To open a pool cleaner's lid, a wet finger draws a button 4.5 mm rearward against a spring of 3 to 5 N and then lifts the lid, which weighs under 0.5 kg, by the same button. The button fills a pocket in the lid's rear edge: from the pocket's front edge and floor, it is 56.6 mm wide in front, each side opens by 0.69 mm per mm rearward, the lid's surface falls from 10.6 mm high in front to 7.5 mm at 22 mm, and there the button must end flush with a wall. Under the floor, 2.8 mm down, lies the bolt it moves, with 3.2 mm holes for thread-forming screws of 2.9 × 9.5 mm at ±17 mm, 7.8 mm from the front, reached through slots 6.6 mm wide and 10.9 mm long; 20,000 a year.

The button slides on the lid's plastic, wet and without grease, so it is acetal. It is injection moulded as a hollow cap, with walls 1.6 mm thick in front, 2.2 mm at the rear, and at the sides 2.2 mm, thinning to 1.7 mm rearward. The front and sides slide on the pocket's floor, and the rear clears the wall behind the lid by 0.3 mm.

Its sides flare with the pocket. As it moves rearward the gap at the sides opens, so grit doesn't jam it on the way out. On the way back the gap closes, and a coarse grain caught in it can keep the button from coming flush and the bolt from catching. It must be rinsed out before the lid is shut.

A flush button gives a finger nothing to push. A dish of 48 × 8 mm, 1.6 mm deep, gives it an edge to draw on. The roof keeps 1.5 mm under the dish and is about 3 mm thick round it. Once drawn, the rear edge stands 4.5 mm proud of the wall, and the thumb lifts there. One finger alone can't do both: it must stay in the dish, or the spring shuts the button. So the button as drawn misses the brief, which asks one finger to draw and lift. The dish must become an opening through the roof, 22 mm wide between the posts and from 3 to 17 mm behind the pocket's front edge. A fingertip then hooks under the roof behind the opening, where 5 mm is free above the pocket's floor, and draws and lifts in one pull.

Two posts, 6.2 mm across at the tip, pass the slots and stand on the bolt. Screws from below join the two through the lid's floor, which holds the button captive.

The part in build123d (millimetres):

```python
"""Latch button. Flush with the lid's crown and with the wall behind the lid.

It is drawn where it sits in the cleaner: x across from the middle, y rearward, z up.
The pocket's front edge lies at y = 303.7, and its floor at z = 190.
"""

import functools
import math
from build123d import *

WALL = 2.5
FINE = 0.6
SEAM = 0.3
SMALL_PILOT = 2.3
SMALL_BOSS = 6.2
SIDES = (1, -1)  # left, right


def pairs(*points):
    """Each point on the left, and its twin on the right."""
    return [(side * x, *rest) for x, *rest in points for side in SIDES]


NOSE_BOW, TAIL_BOW, SIDE_BOW, WAIST = 700, 700, 4000, 150
LID = (210, -16, 323, 123, 54, 41)
HANDLE_Z = 172  # the handle's lower edge
DOME_R = 1800
DOME_Y = 65
DOME_TOP = 215
DECK_Z = 177
CROWN_H = 1.5
LATCH = (304, 368, 28, 72, 6)
LATCH_Z = 190
LATCH_DISH, LATCH_DISH_Y, LATCH_DISH_DEEP = (48, 8), 316, 1.6  # a finger holds the button drawn by its dish, while the thumb lifts the lid by the edge that then stands out
LATCH_POSTS = pairs((17, 311.5))


def lean(height, angle=FINE):
    return abs(height) * math.tan(math.radians(angle))


def bosses(points, d, root, tip, plane=Plane.XY, mode=Mode.ADD, draft=FINE):
    """Round drafted bosses, d across at the tip; subtracted, they are wells with their mouth at root."""
    way = plane.z_dir * math.copysign(1, tip - root)
    add([Solid.make_cone(d / 2 + lean(tip - root, draft), d / 2, abs(tip - root), Plane(plane.from_local_coords((*p, root)), z_dir=way)) for p in points], mode=mode)


def pilots(points, d, mouth, floor, plane=Plane.XY):
    """Cored holes for thread-forming screws, d across where the thread bites."""
    bosses(points, d - 2 * lean(abs(floor - mouth) - 5), mouth, floor, plane, Mode.SUBTRACT)


def oblong(points, size, z, corner=0, plane=Plane.XY):
    with BuildSketch(plane.offset(z)) as sketch:
        with Locations(*points):
            RectangleRounded(*size, corner) if corner else Rectangle(*size)
    return sketch.sketch


def pads(points, size, root, tip, corner=0, draft=FINE, plane=Plane.XY, mode=Mode.ADD):
    """Ribs, pads and (subtracted) pockets: size at root, narrowing toward tip."""
    less = lean(tip - root, draft)
    narrow = (size[0] - 2 * less, size[1] - 2 * less)
    add([Solid.make_loft([oblong([p], size, root, corner, plane).wire(), oblong([p], narrow, tip, corner and corner - less, plane).wire()], ruled=True)
         if corner else Solid.make_wedge(size[0], abs(tip - root), size[1], less, less, size[0] - less, size[1] - less, wedge_plane(plane, p, size, root, tip)) for p in points], mode=mode)


def wedge_plane(plane, point, size, root, tip):
    way = math.copysign(1, tip - root)
    return Plane(plane.from_local_coords((point[0] - size[0] / 2, point[1] + way * size[1] / 2, root)), x_dir=plane.x_dir, z_dir=plane.y_dir * -way)


def above(z):
    return Plane.XY.offset(z)


def plan(z, front, rear, half, front_corner, rear_corner, less=0):
    """An outline seen from above: four bows and four corners, set in by less."""
    with BuildSketch(above(z)) as sketch:
        with Locations((0, front + NOSE_BOW)):
            Circle(NOSE_BOW - less)
        with Locations((0, rear - TAIL_BOW)):
            Circle(TAIL_BOW - less, mode=Mode.INTERSECT)
        for side in SIDES:
            with Locations(Location((side * (half - SIDE_BOW), WAIST), 90)):
                Circle(SIDE_BOW - less, mode=Mode.INTERSECT)
        fillet([v for v in sketch.vertices() if v.Y < WAIST], front_corner - less)
        fillet([v for v in sketch.vertices() if v.Y > WAIST], rear_corner - less)
    return sketch.sketch


def lid_prism(less, flare, low=DECK_Z, high=230, front=LID[1]):
    """The lid's outline stood up; flare is the draft by which it widens upward."""
    return Solid.make_loft([plan(z, front, *LID[2:], less - math.tan(math.radians(flare)) * (z - LID[0])).wire() for z in (low, high)], ruled=True)


def trapezoid(front, rear, front_half, rear_half, corner, z, less=0):
    with BuildSketch(above(z)) as sketch:
        Polygon((less - front_half, front + less), (front_half - less, front + less), (rear_half - less, rear - less), (less - rear_half, rear - less), align=None)
        fillet(sketch.vertices(), corner - less)
    return sketch.sketch


def mound(shape, low, high, slope, less=0):
    """A rounded trapezoid whose sides lean in by slope (mm a mm) as they rise from low."""
    return Solid.make_loft([trapezoid(*shape, z, less + slope * (z - low)).wire() for z in (low, high)], ruled=True)


@functools.cache
def dome(depth=0):
    """All that lies depth or more under the top surface."""
    ball = Solid.make_sphere(DOME_R - depth, Plane((0, DOME_Y, DOME_TOP - DOME_R), x_dir=(0, 0, -1), z_dir=(1, 0, 0)))
    return (Solid.make_box(340 - depth, 480 - depth, 150, Plane((depth / 2 - 170, depth / 2 - 105, 100 + depth))) & ball).solid()


def dome_z(x, y, depth=0):
    return DOME_TOP - DOME_R + math.sqrt((DOME_R - depth) ** 2 - x * x - (y - DOME_Y) ** 2)


def neck_form():
    return lid_prism(-0.5 - WALL, -FINE, HANDLE_Z - 2)


CUP_Z = LATCH_Z - WALL  # under the button's pocket
BOLT_TOP = CUP_Z - SEAM

floor, middle = LATCH_DISH_DEEP - CROWN_H, [(0, LATCH_DISH_Y)]
with BuildPart() as room:
    add(mound(LATCH, LATCH_Z - 1, 210, 0.015, 1.6))
    add(lid_prism(-0.8, -FINE), mode=Mode.INTERSECT)
    add(dome(floor + 1.5), mode=Mode.INTERSECT)
with BuildPart() as button:
    add(mound(LATCH, LATCH_Z, 210, 0.015))
    add(neck_form(), mode=Mode.INTERSECT)
    add(dome(-CROWN_H), mode=Mode.INTERSECT)
    fillet(faces().filter_by(GeomType.SPHERE).edges().sort_by(Axis.Y)[-1], 2)
    with BuildPart(mode=Mode.SUBTRACT):  # the finger's dish
        pads(middle, [v + 4.5 for v in LATCH_DISH], dome_z(*middle[0], floor - 4), dome_z(*middle[0], floor + 1.5), corner=6.2, draft=30)
        add(dome(floor), mode=Mode.SUBTRACT)
    add(room.part, mode=Mode.SUBTRACT)
    bosses(LATCH_POSTS, SMALL_BOSS, dome_z(*LATCH_POSTS[0], floor + 0.7), BOLT_TOP)
    pilots(LATCH_POSTS, SMALL_PILOT, BOLT_TOP, dome_z(*LATCH_POSTS[0], floor + 1.5))

result = button.part
```
